We need the side arm of a crate-stack gripper, 40 a year. It carries one ledge under the bottom crate and moves sideways with a slide block.

The datum is the centre of the block's outer face. The block is 84 mm long, 103.4 mm high and 55 mm deep, with four M8 threads at ±34 mm along and ±34 mm up. The long edges of its outer face have 4 mm chamfers. A plastic cap, 100 mm wide and 104 mm high, covers the block's rear end. From 44 to 470 mm forward, a 6 mm tapped wall, 103.8 mm high, is welded into the arm. A 3 mm plate, welded in between wall and web, closes each end; the one at the root hands the twist to the web. The wall's crate-side face lies 32 mm inboard of the datum. The ledge's underside is 55 mm below the datum, and the arm rests on the floor level with it.

Load: 570 N down, 355 mm forward and 60 mm inboard, and twice that when a sideways jolt throws the stack onto one arm. Outboard of the datum there are only 20 mm to spare. Crates rub past, and it is wiped daily.

The load bends the arm and also twists it, since it acts inboard. A channel that the tapped wall closes to a box resists both. It is cut by laser from 3 mm stainless sheet, which needs no paint for crates to scrape off, and bent with a 3 mm inside radius.

The channel is 110 mm high. That leaves 104 mm inside for the block and the wall, and puts its underside 55 mm below the datum. Its web lies on the block's outer face, so that the arm takes only 3 mm outboard. That sets the bends' radius: at 6 mm the web would be flat inside for only 92 mm, but the block's face is 95.4 mm high between its 4 mm chamfers, so its edges would meet the bends and hold the web about 0.25 mm off. At 3 mm, the sheet's own thickness, the web is flat for 98 mm and clears each edge by 1.3 mm. The end plates' designer is asked for 3 mm corners at the web instead of 6 mm, which would leave gaps of 1.4 mm to weld. Along the crates the flanges are 35 mm wide and end at the wall's face. Over the block they widen to 100 mm, as wide as the cap, with a 20 mm radius at the step.

At the block's front edge the lever is 313 mm: 570 x 313 = 178 N m, or about 12 MPa in the open channel. A jolt doubles that. Four 9 mm holes take the M8 screws.

CAD program (build123d, mm):

```python
"""Arm. The origin is on the web's outer face, 3 mm outboard of the brief's datum; x points outboard, y forward and z up."""

from build123d import *

SLIDE_W = 84
ARM_H = 110
ARM_W = 35
ARM_T = 3
ARM_R = 3  # the web is flat inside for 98, so the bends clear the block's edges
ARM_TIP, ARM_ROOT_W, ARM_ROOT_R = 470, 100, 20
ARM_SCREWS = [(y, z) for y in (-34, 34) for z in (-34, 34)]
CLEARANCE = {3: 3.4, 4: 4.5, 5: 5.5, 6: 6.6, 8: 9, 10: 11, 12: 13.5, 16: 17.5}
X, Y, Z = Vector(1, 0, 0), Vector(0, 1, 0), Vector(0, 0, 1)
BELOW = (Align.CENTER, Align.CENTER, Align.MAX)


def facing(at, way, x=None):
    """A place whose z points along way."""
    return Location(Plane(origin=at, x_dir=x, z_dir=way))


def places(points, way):
    return [facing(p, way) for p in points]


def holes(points, way, d, depth, lead=0.0):
    """Plain holes into the face that looks along way, with a 45 degree lead-in or countersink."""
    with Locations(*places(points, way)):
        Cylinder(d / 2, depth, align=BELOW, mode=Mode.SUBTRACT)
        if lead:
            Cone(d / 2, d / 2 + lead, lead, align=BELOW, mode=Mode.SUBTRACT)


def bent_section(path, t, r):
    """The section of bent sheet whose middle follows path; r is the inside radius."""
    with BuildSketch() as section:
        with BuildLine():
            FilletPolyline(*path, radius=r + t / 2)
        trace(line_width=t)
    return section.sketch


def channel(w, h, t, r):
    """A U of sheet that stands on y = 0, by its outside sizes."""
    return bent_section([((t - w) / 2, h), ((t - w) / 2, t / 2), ((w - t) / 2, t / 2), ((w - t) / 2, h)], t, r)


def across(points, x):
    return [(x, y, z) for y, z in points]


root = SLIDE_W / 2
with BuildPart() as arm:
    with BuildSketch(Plane(origin=(0, -root, 0), x_dir=-Z, z_dir=Y)):
        add(channel(ARM_H, ARM_ROOT_W, ARM_T, ARM_R))
    extrude(amount=root + ARM_TIP)
    with BuildSketch() as plan:
        Polygon((0, -root), (0, ARM_TIP), (-ARM_W, ARM_TIP), (-ARM_W, root), (-ARM_ROOT_W, root), (-ARM_ROOT_W, -root), align=None)
        fillet([v for v in plan.vertices() if abs(v.X + ARM_W) < 1 and v.Y < ARM_TIP - 1], ARM_ROOT_R)
        fillet(plan.vertices().group_by(Axis.X)[0], 8)
    extrude(amount=ARM_H, both=True, mode=Mode.INTERSECT)
    holes(across(ARM_SCREWS, 0), X, CLEARANCE[8], ARM_T)

result = arm.part
```
